- Middle gear between a drive motor and a robot's wheel.
- Datum: wheel axis. The motor's axis is parallel to it, 133 mm away, and this gear's axis lies on the line between them.
- Wheel gear: 56 teeth. Motor pinion: 17 teeth. Both are module 2, 20°, spur, 12 mm wide.
- It turns on a pressed-in bronze bush, 20 mm outside, 14 mm bore and 14 mm long.
- Wheel torque: 70 N m rated, 140 N m at peak, in both directions. The wheel turns at 16 rpm.
- It runs greased under a cover, beside hot cutting work.
- Six are needed a year.

The centre distance sets the teeth. At module 2 the two meshes add up to 56 + 17 + 2z = 133, so z = 30, and the gear sits 86 mm from the wheel's axis.

At peak the wheel gear's pitch radius of 56 mm turns 140 N m into 2,500 N at the tooth. With a form factor of 0.36, bending is 2,500 / (12 × 2 × 0.36) = 290 MPa. An idler's teeth bend both ways in every turn, so soft steel is a poor choice. I use 42CrMo4, turned, hobbed and then hardened.

Hardening moves the bore, so it is ground to 20 mm afterwards for the press fit. Each end has a 0.5 mm lead-in for the bush. The body stays solid: 17.5 mm between bore and tooth root backs the teeth and the press fit. Each tooth is 0.1 mm thinner than nominal, for backlash.

The model, in build123d:

```python
"""Idler. The origin is on this gear's own axis, 86 mm from the wheel's axis; z runs along it from one face."""

import math
from functools import cache
from itertools import pairwise
from build123d import *

MODULE, FACE_W, BACKLASH = 2, 12, 0.1  # all gears
IDLER_Z = 30
MOTOR_SHAFT = 14
BUSH = (MOTOR_SHAFT, 20, 14)  # in the idler
LEAD_IN = 0.5


def polar(r, angle):
    return r * math.cos(math.radians(angle)), r * math.sin(math.radians(angle))


def facing(at, way):
    """A place whose z points along way."""
    return Location(Plane(origin=at, z_dir=way))


def outline(points, plane=Plane.XY):
    """A polygon; a third figure at a corner rounds it."""
    with BuildSketch() as sketch:
        Polygon(*counterclockwise([p[:2] for p in points]), align=None)
        for p in points:
            if len(p) > 2:
                fillet(sketch.vertices().sort_by_distance(p[:2])[0], p[2])
    return plane * sketch.sketch


def counterclockwise(points):
    return points if sum(a[0] * b[1] - a[1] * b[0] for a, b in pairwise([*points, points[0]])) > 0 else points[::-1]


def profile(*points):
    """Half a section (r, z) to revolve about z; a third figure at a corner chamfers it."""
    corners = []
    for before, p, after in zip((points[-1], *points), points, (*points[1:], points[0])):
        here = Vector(p[:2])
        corners += [tuple(here + (Vector(q[:2]) - here).normalized() * p[2])[:2] for q in (before, after)] if len(p) > 2 else [p]
    return outline(corners, Plane.XZ)


@cache
def spun(*points):
    with BuildPart() as body:
        revolve(profile(*points), Axis.Z)
    return body.part


def cut(tool, places):
    """Takes the tool out of the piece being built; its z points out of the face."""
    with Locations(*places):
        add(tool, mode=Mode.SUBTRACT)


def on_face(z, points, way=1):
    return [facing((x, y, z), (0, 0, way)) for x, y in points]


@cache
def toothed(teeth):
    """A spur gear's outline: involute, 20 degrees, with a tooth on +x."""
    pitch = MODULE * teeth / 2
    base, root, tip = pitch * math.cos(math.radians(20)), pitch - 1.25 * MODULE, pitch + MODULE
    involute = lambda r: math.tan(math.acos(base / r)) - math.acos(base / r)
    half = lambda r: math.degrees(math.pi / teeth / 2 - BACKLASH / 2 / pitch + involute(pitch) - involute(max(r, base)))
    foot, edges = max(base, root), []
    for k in range(teeth):
        at = lambda r, side, k=k: polar(r, 360 * k / teeth + side * half(r))
        for side in (-1, 1):
            edges.append(Edge.make_three_point_arc(*[at(r, side) for r in (foot, (foot + tip) / 2, tip)]))
            if foot > root:
                edges.append(Edge.make_line(at(root, side), at(foot, side)))
        edges.append(Edge.make_three_point_arc(at(tip, -1), at(tip, 0), at(tip, 1)))
        edges.append(Edge.make_three_point_arc(at(root, 1), at(root, 0, k + 0.5), at(root, -1, k + 1)))
    return Face(Wire(edges))


def gear_body(teeth, bore):
    extrude(toothed(teeth), FACE_W, dir=(0, 0, 1))
    cut(spun((0, 0), (bore / 2 + LEAD_IN, 0), (bore / 2, -LEAD_IN), (bore / 2, LEAD_IN - FACE_W), (bore / 2 + LEAD_IN, -FACE_W), (0, -FACE_W)), on_face(FACE_W, [(0, 0)]))


with BuildPart() as gear:
    gear_body(IDLER_Z, BUSH[1])

result = gear.part
```
